Please design the lid for the motor mount. The mount is a cast aluminium box at the end of each arm, with a motor above and one below, and it is left open on one side. The lid keeps jets, dust and fingers off the motor leads inside. The windings are sealed in resin, so it needn't be watertight.

Datum is the middle of the open face. The face is 92 mm wide and 106.5 mm high, with side walls 3 mm thick. The motors' undersides overhang it, 106.5 mm apart at the face and slightly more further out. Two cored holes for 3.5 mm tapping screws lie on the centre line, 49 mm above and below the datum, 12 mm deep. The lid carries only wind and vibration. It must come off with one screwdriver. Yearly need: 40,000.

A light, unloaded lid in spray and sun at 40,000 a year is an injection moulding. PA6-GF30 holds its shape beside warm motors.

It is a shallow shell, 92 x 106 mm and 12 mm deep, so it slips between the two motors with about 0.25 mm at each end. The long sides slope at 45 degrees, which stiffens the shell better than a flat plate. The roof is 2.2 mm thick and the inside corners are rounded 1.3 mm.

The screws sit only 4 mm from the edge, while a pocket for their heads is 8.6 mm wide. There is no room for a wall outside it, so both pockets run open to the edge. Their floors are 3 mm thick, with 3.8 mm holes.

Everything draws in one direction, without slides. The gate is on a side rim, away from the motors. A low pad lies along each slope.

CAD program (CadQuery, mm):

```python
"""Mount cover."""

import math
import cadquery as cq

MOUNT_W = 92
MOUNT_H = 104
INSIDE_R = 1.3

MOUNT_COVER_SCREWS = [(0, z * (MOUNT_H / 2 - 3)) for z in (1, -1)]

w, h = MOUNT_W / 2, MOUNT_H / 2 + 1

slopes = (
    cq.Workplane("XZ")
    .polyline([(w + 2, 0), (w - 10, 12), (10 - w, 12), (-w - 2, 0)])
    .close()
    .extrude(60, both=True)
)
cover = (
    cq.Workplane("XY")
    .placeSketch(cq.Sketch().rect(2 * w, 2 * h).vertices().fillet(2))
    .extrude(12, taper=1)
    .intersect(slopes)
)

# a low pad along each slope
pad = cq.Sketch().rect(66, 11).vertices().fillet(4)
for side in (1, -1):
    plane = cq.Plane(origin=(side * (w - 5.5), 0, 7.5), xDir=(0, 1, 0), normal=(side, 0, 1))
    cover = cover.union(
        cq.Workplane(plane).workplane(offset=-0.5).placeSketch(pad).extrude(1.7, taper=46)
    )

# A room with all its corners round, but for those in its open side
room_slopes = (
    cq.Workplane("XZ")
    .polyline([(w + 1.8, -3), (w - 11, 9.8), (11 - w, 9.8), (-w - 1.8, -3)])
    .close()
    .extrude(60, both=True)
)
room = (
    cq.Workplane("XY", origin=(0, 0, -3))
    .rect(2 * w - 5, 2 * h - 4.4)
    .extrude(12.8, taper=1)
    .intersect(room_slopes)
    .edges("not <Z")
    .fillet(INSIDE_R)
)
cover = cover.cut(room)

# screw pockets, open to the edge
pocket = cq.Sketch().rect(8.6, 16).vertices().fillet(4)
for x, y in MOUNT_COVER_SCREWS:
    way = math.copysign(1, y)
    boss_plane = cq.Plane(origin=(x, y - way * 1.8, 11), xDir=(1, 0, 0), normal=(0, 0, -1))
    pocket_plane = cq.Plane(origin=(x, y + way * 3.9, 12), xDir=(1, 0, 0), normal=(0, 0, -1))
    cover = (
        cover.union(cq.Workplane(boss_plane).rect(13, 9.4).extrude(11, taper=1))
        .cut(cq.Workplane(pocket_plane).placeSketch(pocket).extrude(9, taper=1))
        .cut(cq.Workplane("XY", origin=(x, y, 0)).circle(3.8 / 2).extrude(4))
    )

result = cover
```
